- Airtight tip of the bladder inside an inflatable drone arm.
- Datum: the outer face of the bladder's closed end.
- Joins a urethane film hose with a 44.5 mm bore and a 0.15 mm wall. The hose stops 3.5 mm short of the datum. The joint is made on a mandrel that reaches in through the hose's open far end.
- A cloth cup holds it from outside: 49 mm bore, 11.5 mm deep, 3.5 mm inner corner radius.
- Air: 200 kPa, relieved at 230 kPa.
- It is folded and refilled on every outing.
- Make 600 a year.

The joint has to be as tight as the film, so the cap is moulded in TPU, which welds to the urethane hose.

It is a cup 9 mm deep and 44.5 mm across its mouth, hollow toward the air, so the mandrel can back the weld from inside. The hose covers its last 5.5 mm of skirt, of which 5 mm is straight and gives the weld band.

Under pressure the cap grows until the cloth cup holds it, from 44.5 to 49 mm, a stretch of 10%. A 0.7 mm wall in soft TPU follows that, and the cloth carries the load. The closed edge has a 4 mm radius, so it settles into the cup's corner without a crease.

The shape is simple and open, with 1° of draft, so a small two-part mould is enough.

The model, in CadQuery:

```python
"""Bladder cap. z = 0 is its open mouth; the datum, the outer face of the closed end, is at z = 9."""

import math
import cadquery as cq

BLADDER_R = 22.4
FILM = 0.15
CAP_T = 0.7
CAP_DEPTH = 9
CAP_EDGE = 3.5
CAP_DRAFT = 1


def tan(degrees):
    return math.tan(math.radians(degrees))


def rounded_end(radius, depth, edge, draft=0):
    """A drum on z = 0 whose top edge is rounded."""
    return (
        cq.Workplane("XZ")
        .polyline([(0, 0), (radius, 0), (radius - depth * tan(draft), depth), (0, depth)])
        .close()
        .revolve(360, (0, 0, 0), (0, 1, 0))
        .faces(">Z")
        .edges()
        .fillet(edge)
    )


# welded into the bladder's tip first, on a mandrel that reaches through the open tube
cap = rounded_end(BLADDER_R - FILM, CAP_DEPTH, CAP_EDGE + 0.5, CAP_DRAFT).cut(
    rounded_end(BLADDER_R - FILM - CAP_T, CAP_DEPTH - CAP_T, CAP_EDGE + 0.5 - CAP_T, CAP_DRAFT)
)

result = cap
```
